A toy robot's head is made of two shells, and this piece holds them together at each side by closing over a round boss, half of which belongs to each shell. The boss is 10.4 mm in diameter, stands 1.7 mm out from the flat side of the head, and is split along a horizontal line through its centre. A child presses the piece on by thumb with less than 40 N and no glue, it must stay on in outdoor play, and the yearly need is 200,000.

Two half bosses want to spring apart, so a closed ring round them is the direct answer. A plain tight bore would be a gamble: a few hundredths of moulding error would make it loose or too stiff for a thumb. I make the bore a light fit on 10.4 mm and add four small V ribs, whose crests are 0.1 mm tight on the diameter. They crush a little, and still grip until the bore comes out 0.1 mm wide. They can't ease a narrow bore: its wall is drawn 0.012 mm tight already, and a few hundredths more could make it too stiff for a thumb. So the mould's core pin is first cut a few hundredths large, with shallow grooves for the ribs; the grooves are then deepened until trial caps hold and still go on with less than 40 N. Set at 45° to the split, two ribs bear on each half.

The bore is 1.7 mm deep, so the rim sits on the head's side. The outside is 13.5 mm across, which leaves a wall of about 1.5 mm, and the cap is 3 mm high with a 0.6 mm rounded edge. A shallow recess in the face leaves a 1 mm floor. ABS has the spring for this, and a simple two-plate mould parted at the rim makes it.

The model, in CadQuery:

```python
"""Side cap."""

import cadquery as cq

DRAFT = 1.0
CAP_BITE = 0.1
DOWEL_TIGHT = 0.012
HEAD_X = 21.4
CHEEK_BOSS_R = 5.2
BOSS_END_X = 23.1
SIDE_CAP_D = 13.5
CAP_L = 3.0


def rib(reach, depth):
    """A V rib whose crest points to the origin from reach along +x."""
    points = [(reach, 0), (reach + 0.4, -0.5), (reach + 0.4, 0.5)]
    return cq.Workplane("XY").polyline(points).close().extrude(depth)


def ribbed(d, ribs, angle, depth, fit=(DOWEL_TIGHT, CAP_BITE)):
    """A light fit on a round pin, with V ribs that still grip when it comes out wide."""
    crest = rib((d - fit[1]) / 2, depth).val()
    crests = (
        cq.Workplane("XY")
        .polarArray(0, angle, 360, ribs)
        .eachpoint(lambda loc: crest.moved(loc))
    )
    return cq.Workplane("XY").circle((d - fit[0]) / 2).extrude(depth).cut(crests)


cap = (
    cq.Workplane("XY")
    .circle(SIDE_CAP_D / 2)
    .extrude(CAP_L, taper=DRAFT)
    .faces(">Z")
    .edges()
    .fillet(0.6)
)
cap = cap.cut(ribbed(2 * CHEEK_BOSS_R, 4, 45, BOSS_END_X - HEAD_X))
cap = cap.cut(
    cq.Workplane("XY", origin=(0, 0, CAP_L)).circle((SIDE_CAP_D - 4.2) / 2).extrude(-0.3)
)

result = cap
```
